Beside the end of an inner wall, a packing machine's base has a gap between its foil bay, which also holds air valves, and its electrical cabinet; something must close it for good against drips and stray foil, on 20 machines a year. Take the frame's right outer face as x = 0 and the lower rail's top as z = 0: the upper rail is at z = 640, the wall ends at x = -84 with its rear face free to lap, and a removable side panel has its inner face at x = -5. That panel's 2 mm flanges reach in to x = -35 along both rails, and it must come off freely; the frame is mild steel and nothing loads the closure.

Nothing but soft foam presses on this piece, so it only has to cover the gap and stay flat while it is welded into the frame. A flat 3 mm plate in S235 does that, laser-cut to its outline with no folds.

It is 640 mm high, to fill the space between the rails. On one side it runs to x = -110, which laps the wall by 26 mm and hides any error in the wall's length. On the other it stops at x = -8, 3 mm short of the side panel.

The panel's flanges would hit square corners. The two corners beside the panel therefore have a step 30 mm long and 5 mm high, which leaves 3 mm over the 2 mm flange. The plate turns falling drips away, but these gaps are no dust seal, and left open they let a scrap of thin foil slip through edge on into the cabinet. The side panel's designer is therefore asked for a soft foam strip 10 mm wide and 5 mm thick, stuck to the panel in line with the plate: down its inner face, along its flanges and round their tips to the rails. Pressed to 3 mm, it fills the gaps against foil and comes off with the panel. The panel as drawn still lacks this strip; until it is on, the plate doesn't shut out all stray foil, and the machine must not run.

The part in CadQuery (millimetres):

```python
"""Partition, drawn lying flat: X is the brief's x, Y is its height z, and Z is the plate's thickness."""

import cadquery as cq

FRAME_H = 975
TUBE = 80
LOW_Z = 175
TOP_Z = FRAME_H - TUBE
CLEAR_H = TOP_Z - LOW_Z - TUBE


# Parts the foil bay, with the air valves, from the electrical cabinet. The gaps of 3 still need a foam strip, 5 thick, on the side panel
result = (
    cq.Workplane("XY")
    .polyline([(-110, 0), (-38, 0), (-38, 5), (-8, 5), (-8, CLEAR_H - 5), (-38, CLEAR_H - 5), (-38, CLEAR_H), (-110, CLEAR_H)])
    .close()
    .extrude(3)
)
```
